The shaft joins an oil-filled electric motor to its propeller, at 0.6 N m and 1,590 rpm, 1.2 N m at peak, in both directions, with up to 80 N of thrust either way. Along the axis from the housing's end face, positive toward the propeller, it carries a 10 x 22 x 6 mm ball bearing from -74 to -68 mm, a magnet rotor of 12.06 mm bore glued on from -61 to -19, two more such bearings from -15 to -3, and a 10 mm lip seal from 17 to 24. The propeller's hub has a 10.25 mm bore from 25.5 to 46 mm, a slot for a 3 mm cross pin at 29, and a hole for an M4 screw in its end. The outer end stands in seawater; five are needed a year.

The bearings and the rotor nearly draw this piece: 10 mm journals at both ends and a 12 mm middle. I take 12 mm drawn bar, so the rotor's seat needs no turning, and only the journals are cut. The total length is 120 mm.

The steps carry thrust. Outward, the shoulder at -15 mm pushes on the front pair. Inward, the shoulder at -67.8 mm comes up against the rear bearing after 0.2 mm; that gap keeps the three bearings from being squeezed between shoulders.

A reamed 3 mm hole at 29 mm takes the cross pin, so torque doesn't rely on the end screw, which would loosen in one direction. The M4 thread's drilled hole ends about 3 mm short of it. At 1.2 N m a plain 10 mm section sees 6 MPa, so even the cross hole is lightly loaded.

The seal and the front bearings must both pass over the outer end. A 0.3 mm chamfer would leave a 9.4 mm end, too blunt for the seal's lip, so a taper 2 mm long runs down to 8.5 mm. The lip then crosses the cross hole, whose sharp rims would cut it: both are countersunk to 4 mm, and their edges and the taper's are rounded and polished. And a single 10 mm size would drag the tight bearings along the seal's track and score it. Only the bearing seats, up to the shoulder at -67.8 and from -15 to -3 mm, get k5; from -3 mm outward the shaft eases down within half a millimetre to f7, 9.972 to 9.987 mm, which the bearings' bores, 9.992 mm at the least, pass freely. The seal's track is ground free of spiral marks.

316, passivated, because the seal's lip and the outer end live in salt water.

CAD program (build123d, mm):

```python
"""Propeller shaft."""

import math
from build123d import *

X, Y, Z = Vector(1, 0, 0), Vector(0, 1, 0), Vector(0, 0, 1)
SPIGOT_L = 15
WEB_Z = -68
SHAFT_D = 10  # the bearing seats, ground to k5
TRACK_D = 9.98  # f7 from the front bearings outward, drawn at its middle; the seal's track is ground free of spiral marks
SHAFT_MID_D = 12
SHAFT_END = 46
TAPER_D, TAPER_L = 8.5, 2  # leads the seal's lip on; its edges are rounded and polished
BEARING_W = 6
END_FLOAT = 0.2
PIN_Z = 29
THREADS = {3: (0.5, 3.4, 2.5), 4: (0.7, 4.5, 3), 5: (0.8, 5.5, 4), 6: (1, 6.6, 5), 8: (1.25, 9, 6), 10: (1.5, 11, 8), 12: (1.75, 13, 10)}


def aim(at, way, across=None):
    """A place at a point, with its z along a direction."""
    return Location(Plane(origin=at, z_dir=way, x_dir=across))


def hole(at, along, d, depth, **more):
    return {"at": list(Vector(at)), "along": list(Vector(along).normalized()), "d": d, "depth": depth, **more}


def tapped(at, along, m, engaged, pitch=None):
    """A thread that runs two pitches past the screw's tip, in a hole three pitches deeper."""
    lead = pitch or THREADS[m][0]
    return hole(at, along, round((m - lead) * 20) / 20, engaged + 5 * lead, tap=m, tap_depth=engaged + 2 * lead, **({"pitch": pitch} if pitch else {}))


def bores(holes):
    """The solids that holes take out: threads at their major diameter, blind ends with the drill's point."""
    out = []
    for h in holes:
        r, depth, lead = h.get("ream", h["d"]) / 2, h["depth"], 0 if "flat" in h else h["d"] / 2 / math.tan(math.radians(59))
        side = [(r, -h.get("above", 0.5))]
        if "tap" in h:
            side = [(h["tap"] / 2, -h.get("above", 0.5)), (h["tap"] / 2, h["tap_depth"]), (r, h["tap_depth"])]
        if "countersink" in h:
            side = [(h["countersink"] / 2, -0.5), (h["countersink"] / 2, 0), (r, h["countersink"] / 2 - r)]
        out.append(aim(h["at"], h["along"]) * Solid.revolve(half_face([(0, side[0][1]), *side, (r, depth), (0, depth + lead)]), 360, Axis.Z))
    return out


def half_face(points):
    """The half section through (radius, z) points; a third figure is the radius of an arc that ends there."""
    edges = []
    for a, b in zip(points, [*points[1:], points[0]]):
        p, q = Vector(a[0], 0, a[1]), Vector(b[0], 0, b[1])
        if len(b) > 2:
            bulge = math.copysign(abs(b[2]) - math.sqrt(b[2] ** 2 - (q - p).length ** 2 / 4), b[2])
            edges.append(Edge.make_three_point_arc(p, (p + q) / 2 + Y.cross(q - p).normalized() * bulge, q))
        elif (q - p).length > 1e-6:
            edges.append(Edge.make_line(p, q))
    return Face(Wire(edges))


def contour(outside, inside=(), edge=0.5, sharp=None):
    """A turned piece's outside and inside, from (diameter, z) points with z rising: as radii, the square outer corners chamfered but for those of the bore named sharp."""
    def broken(points, sign):
        points = [(p[0] / 2, *p[1:]) for p in points]
        ring = [(points[0][0] - sign, points[0][1]), *points, (points[-1][0] - sign, points[-1][1])]
        out = []
        for a, b, c in zip(ring, ring[1:], ring[2:]):
            if 2 * b[0] in (0, sharp):
                out.append(b)
            elif len(b) == len(c) == 2 and a[1] == b[1] and b[0] == c[0] and sign * (b[0] - a[0]) > 0:
                out += [(b[0] - sign * edge, b[1]), (b[0], b[1] + edge)]
            elif len(b) == 2 and b[1] == c[1] and a[0] == b[0] and sign * (b[0] - c[0]) > 0:
                out += [(b[0], b[1] - edge), (b[0] - sign * edge, b[1])]
            else:
                out.append(b)
        return out
    return broken(outside, 1), broken(inside or [(0, outside[0][1]), (0, outside[-1][1])], -1)


def half_section(shape):
    outside, inside = shape
    back = [(*a[:2], *b[2:]) for a, b in zip(inside, [*inside[1:], ()])]
    return half_face([*outside, *back[::-1]])


def stepped(start, *steps):
    """(diameter, z) points of cylinders in a row; each step is its diameter and the z at which it ends."""
    starts = [start, *(z for _, z in steps)]
    return [p for (d, z), z0 in zip(steps, starts) for p in ((d, z0), (d, z))]


def groove(z0, z1, d0, d1):
    return half_face([(d0 / 2, z0), (d1 / 2, z0), (d1 / 2, z1), (d0 / 2, z1)])


SEAT_END = 2 * BEARING_W - SPIGOT_L
SHAFT = contour([*stepped(WEB_Z - BEARING_W, (SHAFT_D, WEB_Z + END_FLOAT), (SHAFT_MID_D, -SPIGOT_L), (SHAFT_D, SEAT_END)),
                 (TRACK_D, SEAT_END + 0.5), (TRACK_D, SHAFT_END - TAPER_L), (TAPER_D, SHAFT_END)], edge=0.3)
SHAFT_THREAD, SHAFT_PIN_HOLE = [tapped((0, 0, SHAFT_END), -Z, 4, 8)], [hole((SHAFT_D / 2, 0, PIN_Z), -X, 2.8, SHAFT_D + 2, ream=3)]
SHAFT_PIN_HOLE += [hole((s * SHAFT_D / 2, 0, PIN_Z), -s * X, 2, 1, countersink=4) for s in (1, -1)]  # both rims, then rounded and polished for the seal's lip
shape = SHAFT
holes = SHAFT_THREAD + SHAFT_PIN_HOLE
grooves = ()

with BuildPart() as part:
    revolve(half_section(shape), Axis.Z)
    for ring in grooves:
        revolve(groove(*ring), Axis.Z, mode=Mode.SUBTRACT)
    if holes:
        add(bores(holes), mode=Mode.SUBTRACT)

result = part.part
```
